The top plate joins a blanking tool's upper half to the press ram. Datum: centre and underside.

The ram's flat face bears on top, round a 70 bore; nothing may stand above the plate. A shank with an M40 x 2 thread, 24 long, screws in at the centre. Below, a 60 mm punch head pushes up with 44 kN.

Guide bushes, 31.8 in diameter and 24.5 long with 36 collars below, go in at (±95, -95), (95, 95) and (-92, 95), with 0.1 mm of adhesive round them. Shoulder bolts (shank 20, head 30 x 14) hang at (±85, 0) with 2 kN each. Their heads seat at z = 7.5 and rise 3 mm each stroke.

Low-head M16 x 35 screws (head 24 x 9) at (±40, ±93) hold a 30 mm plate and a 3 mm shim below. Dowels of 10 stand 12 up at (15, ±93). Tie bars need M10 threads at mid-thickness, at (-125, -70) and (70, 125). Ten a year.

The bolt heads decide the thickness. From their seat at 7.5 they need 14 of height and 3 of rise, which comes to 24.5, so a 25 plate keeps them 0.5 under the ram's face.

That is enough for the load. The punch pushes inside the ram's bore, and the shear is 44,000 / (π x 60 x 25) = 9 MPa. Mild steel S235 carries this easily.

The plate is 250 square, which leaves 12 mm outside the bush collars. The bush seats are 32, for the adhesive. The bolt holes are 21, in counterbores of 31. The M16 heads sit in 25 x 9.5 counterbores, also 0.5 under the face. The dowel holes are 14 deep and blind.

I saw, grind and mill it. Bush seats and dowel holes are bored from below in one set-up, because the adhesive can take up only 0.1 mm of error between them. The M10 threads in the edges come last.

The part in FreeCAD (millimetres):

```python
"""Top plate."""

import FreeCAD as App
import Part
from FreeCAD import Vector

STRIP_T = 1
LEAD = 1
ENTRY = 1
DOWEL_D = 10
DOWEL_HOLE_DEEP = 14
DOWEL_X = 15
SCREW_HEAD_D = 24
SCREW_HEAD_H = 9
SCREW_HOLE_D = 17.5
HEAD_ROOM = 1
HEAD_SUNK = 0.5
PLATE, PLATE_T, PILLAR_AT = 250, 25, 95
PILLAR_OFFSET = 3  # of one pillar, so that the upper half goes on one way only
BUSH_D = 32
TIE_M = 10
TIE_DEEP = 22
TIE_AT = 70
SHANK_M = 40
HOLDER_SCREW_X = 40
HOLDER_SCREW_Y = 93
BOLT_X = 85
BOLT_HEAD_D = 30
BOLT_HEAD_H = 14
SQUEEZE = LEAD + STRIP_T + ENTRY  # the stripper and its bolts rise so far at each cut
BOLT_HOLE_D, BOLT_SEAT_DEEP = 21, BOLT_HEAD_H + SQUEEZE + HEAD_SUNK


def four(x, y):
    return [(-x, -y), (x, -y), (x, y), (-x, y)]


PILLARS = [*four(PILLAR_AT, PILLAR_AT)[:3], (PILLAR_OFFSET - PILLAR_AT, PILLAR_AT)]
HOLDER_SCREWS = four(HOLDER_SCREW_X, HOLDER_SCREW_Y)
HOLDER_DOWELS = [(DOWEL_X, -HOLDER_SCREW_Y), (DOWEL_X, HOLDER_SCREW_Y)]
TIES = [
    (Vector(-PLATE / 2, -TIE_AT, PLATE_T / 2), Vector(1, 0, 0)),
    (Vector(TIE_AT, PLATE / 2, PLATE_T / 2), Vector(0, -1, 0)),
]
BOLTS = [(-BOLT_X, 0), (BOLT_X, 0)]


def through(d, points):
    return [Part.makeCylinder(d / 2, PLATE_T + 2, Vector(x, y, -1)) for x, y in points]


def from_top(d, deep, points):
    return [Part.makeCylinder(d / 2, deep + 1, Vector(x, y, PLATE_T - deep)) for x, y in points]


def from_below(d, deep, points):
    return [Part.makeCylinder(d / 2, deep + 1, Vector(x, y, -1)) for x, y in points]


plate = Part.makeBox(PLATE, PLATE, PLATE_T, Vector(-PLATE / 2, -PLATE / 2, 0))
plate = plate.cut(through(SHANK_M, [(0, 0)]))
plate = plate.cut(through(BUSH_D, PILLARS))
plate = plate.cut(through(BOLT_HOLE_D, BOLTS))
plate = plate.cut(from_top(BOLT_HEAD_D + HEAD_ROOM, BOLT_SEAT_DEEP, BOLTS))
plate = plate.cut(through(SCREW_HOLE_D, HOLDER_SCREWS))
plate = plate.cut(from_top(SCREW_HEAD_D + HEAD_ROOM, SCREW_HEAD_H + HEAD_SUNK, HOLDER_SCREWS))
plate = plate.cut(from_below(DOWEL_D, DOWEL_HOLE_DEEP, HOLDER_DOWELS))
plate = plate.cut([Part.makeCylinder(TIE_M / 2, TIE_DEEP, point, inward) for point, inward in TIES])

result = plate
Part.show(result)
```
